On a fire monitor's inlet, this piece joins a threaded swivel collar to the nipple of a push-on hose coupling.

- Datum: the face that presses on the collar's gasket, which is 78 mm outside and 62 mm inside.
- The collar has a 2.5 inch NH female thread (77.9 mm, pitch 3.387 mm) from 4.6 to 18.4 mm. Its rim ends there.
- The nipple has a 56 mm bore. From its own end it has an M62 × 1.5 thread for 13 mm, then a 63.5 mm shank from 16 mm on.
- A release sleeve slides on that shank and needs 7 mm of travel, so at most 25 mm of the nipple may be covered. The sleeve's 90 mm flange stops against this piece.
- Water at 16 bar; the nipple is pushed out with 5.1 kN.
- It must come off with hand tools, and stands wet.
- Quantity: 600 a year.

Two threads and a smooth passage between two bores make this a turned piece. I take 6061-T6 tube and anodise it against standing water.

The NH thread runs into a 72.9 mm relief, and the body starts 3 mm beyond the collar's rim, so the gasket is squeezed before anything else touches. Inside, the bore narrows from 64 to 56 mm over a 12 mm cone and meets the nipple without a step.

The nipple seats on a shoulder, with about 10 mm of thread engaged. Beyond the thread, a groove 66.7 mm across holds a 63 × 2 mm O-ring on the shank. The neck is 72 mm across there, which leaves 2.65 mm of wall; at 16 bar the hoop stress is 1.6 × 66.7 / 5.3 = 20 MPa. The neck covers 24 mm of the nipple and is the sleeve's stop.

The 88 mm body has a 6 mm hole, 5 mm deep, for a pin spanner.

The model, in CadQuery:

```python
"""Coupling adapter. Z runs toward the nipple from the collar's inner end; the face on the gasket, the brief's datum, is at z = 38.6."""

import cadquery as cq

NH_D = 77.9
GASKET_T = 3
GASKET_SQUEEZE = 0.4
COLLAR_L = 57
SEAT_END = 36
ADAPTER_D, ADAPTER_STEP, ADAPTER_NECK, ADAPTER_END = 88, 80, 72, 96
NIPPLE_Z, NIPPLE_THREAD, NIPPLE_SHANK_Z, NIPPLE_SEAL_Z, NIPPLE_GLAND_W, NIPPLE_GLAND_D = 72, 62, 88, 90.5, 2.65, 66.7  # O-ring 63 x 2
SHANK_D = 63.5
NIPPLE_BORE = 56
WATERWAY = 64


def profile(*corners):
    """Half section of a round piece. A corner is (diameter, z), with a chamfer or, if negative, a radius as a third figure."""
    points = [(d / 2, z) for d, z, *_ in corners]
    half = cq.Sketch().polygon(points + points[:1])
    for d, z, size in (c for c in corners if len(c) == 3):
        corner = half.reset().vertices(cq.selectors.NearestToPointSelector((d / 2, z, 0)))
        half = corner.chamfer(size) if size > 0 else corner.fillet(-size)
    return half.reset()


ADAPTER_Z = SEAT_END + GASKET_T - GASKET_SQUEEZE
ADAPTER_THREAD, ADAPTER_RELIEF = (NIPPLE_Z + 3.15, NIPPLE_SHANK_Z - 1), NIPPLE_THREAD + 0.6


def adapter_blank():
    body, mouth, seal = COLLAR_L + 3, SHANK_D + 0.1, (NIPPLE_SEAL_Z + NIPPLE_GLAND_W, NIPPLE_SEAL_Z)
    return profile((WATERWAY, ADAPTER_Z, 0.5), (NH_D, ADAPTER_Z, 2), (NH_D, body - 6), (NH_D - 5, body - 6), (NH_D - 5, body), (ADAPTER_D, body, 1.5), (ADAPTER_D, ADAPTER_STEP, 3), (ADAPTER_NECK, ADAPTER_STEP, -1),
                   (ADAPTER_NECK, ADAPTER_END, 0.5), (mouth, ADAPTER_END, 0.5), (mouth, seal[0]), (NIPPLE_GLAND_D, seal[0]), (NIPPLE_GLAND_D, seal[1]), (mouth, seal[1]), (mouth, ADAPTER_THREAD[1]),
                   (NIPPLE_THREAD, ADAPTER_THREAD[1]), (NIPPLE_THREAD, ADAPTER_THREAD[0]), (ADAPTER_RELIEF, ADAPTER_THREAD[0]), (ADAPTER_RELIEF, NIPPLE_Z), (NIPPLE_BORE, NIPPLE_Z), (NIPPLE_BORE, NIPPLE_Z - 4),
                   (WATERWAY, NIPPLE_Z - 16))


adapter = cq.Workplane("XZ").placeSketch(adapter_blank()).revolve(360, (0, 0, 0), (0, 1, 0))

# for a pin spanner
adapter_hole = cq.Workplane("YZ", origin=(-ADAPTER_D / 2, 0, (COLLAR_L + ADAPTER_STEP) / 2)).circle(3).extrude(5)

result = adapter.cut(adapter_hole)
```
